- Foot of a hand-wound scissor jack. It stands on firm ground that slopes by up to 3°, and carries the two lower arms.
- Datum: the ground, midway between the arms' pivots. Each arm turns on a fixed Ø9 cross rivet, 27 mm up and 17.5 mm either side of the middle.
- The arms are 41.6 mm wide at the rivets and swing from 6.5° to 87.5°. Their ends sweep a 23 mm radius at their side walls and 21 mm between them.
- From 11 mm outward of its rivet, each arm has lips 51 mm wide overall. With the arm level they begin 10 mm above the rivet's axis.
- Each rivet presses with up to 13.3 kN along its arm, at 33.6° above the horizontal, shared equally by its two ends.
- Ground covered: at least 125 x 70 mm. Overall width: at most 95 mm.
- Rain and road salt. 200,000 a year.

The rivets' ends set the sheet. Each presses 6.65 kN on its hole, and in 2.5 mm S355 that is 6,650 / (9 x 2.5) = 295 MPa. A 2 mm sheet would see 369 MPa, past its 355 MPa yield.

One blank is formed into a floor with two walls, then trimmed and pierced. It is powder coated only after the arms are riveted in, as a coat inside the rivet holes would keep the rivets out. The walls stand 42.2 mm apart, which leaves the arms 0.3 mm a side for paint and movement. The 9.1 mm holes hold the rivets fast. The walls end 9 mm above the rivets' axis, below the arms' lips, and fall away toward the toes.

At the waist the base is only 47.2 mm wide, so it flares by 27° a side to 85 mm at the feet. The flat sole covers 145 x 78 mm. Inside the rim the floor is raised by 2 mm, which stiffens it and puts the load on the rim near the walls. That panel is narrow enough at the waist to pass between the arms' side walls. Each foot has an 8.5 mm hole.

CAD program (FreeCAD, mm):

```python
"""Base."""

import math

import FreeCAD as App
import Part
from FreeCAD import Vector

PIVOT_X, PIVOT_Z = 17.5, 27      # rivets from the middle; base rivets above the ground
T, BRACKET_T = 2, 2.5        # arms; base and saddle
BEND_R = 3
CORNER = BEND_R + T          # outside radius of arms, base and saddle
PLAY = 0.3                   # beside an arm and round its pins, with room for the powder coat
UPPER_HALF = 17
UPPER_COLLAR = 1.5                        # a ring that keeps the lower arm's sides clear of the upper arm's, which sit between them
LOWER_HALF = UPPER_HALF + UPPER_COLLAR + PLAY + T
BASE_L, BASE_H, TOE_R = 145, 36, 4
BASE_HALF = LOWER_HALF + PLAY + BRACKET_T
WAIST_X, WAIST_R, FLARE = 31, 33, 27
ARCH_X, ARCH_R, TOE_H = 28, 28, 3.5
PANEL_L, PANEL_H, PANEL_INSET, PANEL_R, PANEL_SLOPE = 131, 2, 11, 8, 35
FOOT_HOLE_D, FOOT_HOLE_X = 8.5, 45.5
RIVET_D = 9
BRACKET_HOLE = RIVET_D + 0.1


def rounded_face(points, radii):
    """A flat polygon with a radius for each corner, 0 for a sharp one."""
    corners = []
    for i, (p, r) in enumerate(zip(points, radii)):
        back = (points[i - 1] - p).normalize()
        ahead = (points[(i + 1) % len(points)] - p).normalize()
        half = back.getAngle(ahead) / 2
        reach = r / math.tan(half)
        middle = p + (back + ahead).normalize() * (r / math.sin(half) - r)
        corners.append((p + back * reach, middle, p + ahead * reach))
    edges = []
    for i, (start, middle, end) in enumerate(corners):
        edges.append(Part.LineSegment(corners[i - 1][2], start).toShape())
        if radii[i] > 0:
            edges.append(Part.Arc(start, middle, end).toShape())
    return Part.Face(Part.Wire(edges))


def base_plan(inset, length, end_r=0):
    """The waisted outline of the base."""
    waist_x = WAIST_X + inset * math.tan(math.radians(FLARE / 2))
    waist_y = BASE_HALF - inset
    x = length / 2
    y = waist_y + (x - waist_x) * math.tan(math.radians(FLARE))
    upper = [(x, y), (waist_x, waist_y), (-waist_x, waist_y), (-x, y)]
    lower = [(px, -py) for px, py in reversed(upper)]
    waist_r = WAIST_R + inset
    return rounded_face(
        [Vector(px, py, 0) for px, py in upper + lower],
        2 * [end_r, waist_r, waist_r, end_r],
    )


def level_faces(shape):
    """The horizontal faces, from the lowest up."""
    level = [f for f in shape.Faces if f.BoundBox.ZLength < 0.01]
    return sorted(level, key=lambda f: f.BoundBox.ZMin)


def base_form(skin):
    """All that lies inside the base's outer face (skin 0) or inner face (skin BRACKET_T)."""
    grow = skin * math.tan(math.radians(PANEL_SLOPE / 2))
    outline = base_plan(skin, BASE_L + 20).translated(Vector(0, 0, skin))
    form = outline.extrude(Vector(0, 0, BASE_H + 10))
    sides = [e for e in level_faces(form)[0].Edges if abs(e.CenterOfMass.x) < BASE_L / 2]
    form = form.makeFillet(CORNER - skin, sides)

    # the panel's slope starts level with the underside
    panel = base_plan(PANEL_INSET - grow, PANEL_L + 2 * grow, PANEL_R + grow)
    panel = panel.translated(Vector(0, 0, skin - PANEL_H)).extrude(Vector(0, 0, 2 * PANEL_H))
    rim = [e for e in panel.Edges if e.BoundBox.ZMin > skin]
    panel = panel.makeChamfer(PANEL_H, PANEL_H / math.tan(math.radians(PANEL_SLOPE)), rim)
    form = form.cut(panel)

    ground = level_faces(form)[0]
    foot = [e for w in ground.Wires if not w.isSame(ground.OuterWire) for e in w.Edges]
    form = form.makeFillet(CORNER - skin, foot)
    return form.makeFillet(CORNER - BRACKET_T + skin, level_faces(form)[1].Edges)


right = [(BASE_L / 2, -T), (BASE_L / 2, TOE_H), (ARCH_X, BASE_H)]
left = [(-x, z) for x, z in reversed(right)]
arch = rounded_face(
    [Vector(x, -BASE_L, z) for x, z in right + left],
    [0, 0, ARCH_R, ARCH_R, 0, 0],
).extrude(Vector(0, 2 * BASE_L, 0))
toes = base_plan(-0.2, BASE_L, TOE_R).translated(Vector(0, 0, -2 * BASE_H))
toes = toes.extrude(Vector(0, 0, 4 * BASE_H))

foot_holes = [
    Part.makeCylinder(FOOT_HOLE_D / 2, 2 * BASE_H, Vector(x, 0, -BASE_H))
    for x in (-FOOT_HOLE_X, FOOT_HOLE_X)
]
rivet_holes = [
    Part.makeCylinder(BRACKET_HOLE / 2, 2 * BASE_L, Vector(x, -BASE_L, PIVOT_Z), Vector(0, 1, 0))
    for x in (-PIVOT_X, PIVOT_X)
]

result = base_form(0).cut(base_form(BRACKET_T)).common(arch).common(toes)
for hole in foot_holes + rivet_holes:
    result = result.cut(hole)
result = result.removeSplitter()
Part.show(result)
```
